The cutter of a robotic mower slides up and down on two upright guides inside the sealed chassis. Design the guide. Heights count from its lower end.

- Below, it is pressed into a moulded seat of 7.94 mm bore, 11.6 mm deep, with a lead-in.
- Above, a moulded bridge rests on its end at 122.4 mm. An M4 x 12 screw passes through 3 mm of bridge and must hold it down.
- Between 12.4 and 116.4 mm, the cutter's carriage slides on it in PTFE grease: on one guide with polymer bushes of 8.07 mm running bore, on the other with a moulded slot 8.2 mm wide.
- Worst load: the mower stands on the rim of its cutter, which bends one guide with up to 14 N m.
- Each mower has two, so 40,000 are needed a year.

An 8 mm ground shaft fits both the bushes and the press seat as bought, so nothing on its length needs machining. The bending load confirms the size: 14 N m on a section modulus of 50 mm³ is about 280 MPa. Hardened shaft steel takes that well, and also resists wear from bushes and slot.

The rod is sawn and faced to 122.4 mm. The length matters because the bridge rests on the end. Both ends have a 0.6 mm chamfer, which starts the rod in its seat, 0.06 mm tighter than the rod, without shaving the plastic.

The upper end is tapped M4, 12 mm deep. The screw reaches 9 mm in, so it clamps the bridge before it can touch the end of the thread.

CAD program (CadQuery, mm):

```python
"""Guide rod."""

import cadquery as cq

TUB_WALL = 3.6
STEP_Z = 112
ROD_Z = STEP_Z + TUB_WALL
BRIDGE_Z = 238

ROD_D, ROD_LENGTH, ROD_CHAMFER, ROD_TAP = 8, BRIDGE_Z - ROD_Z, 0.6, 12

# M4
tap = (
    cq.Workplane("XZ", origin=(0, 0, ROD_LENGTH))
    .polyline([(0, 1), (2, 1), (2, -ROD_TAP), (1.65, -ROD_TAP), (1.65, -ROD_TAP - 2), (0, -ROD_TAP - 3)])
    .close()
    .revolve(360, (0, 0), (0, 1))
)

guide = (
    cq.Workplane("XY")
    .circle(ROD_D / 2)
    .extrude(ROD_LENGTH)
    .edges("%CIRCLE")
    .chamfer(ROD_CHAMFER)
    .cut(tap)
)

result = guide
```
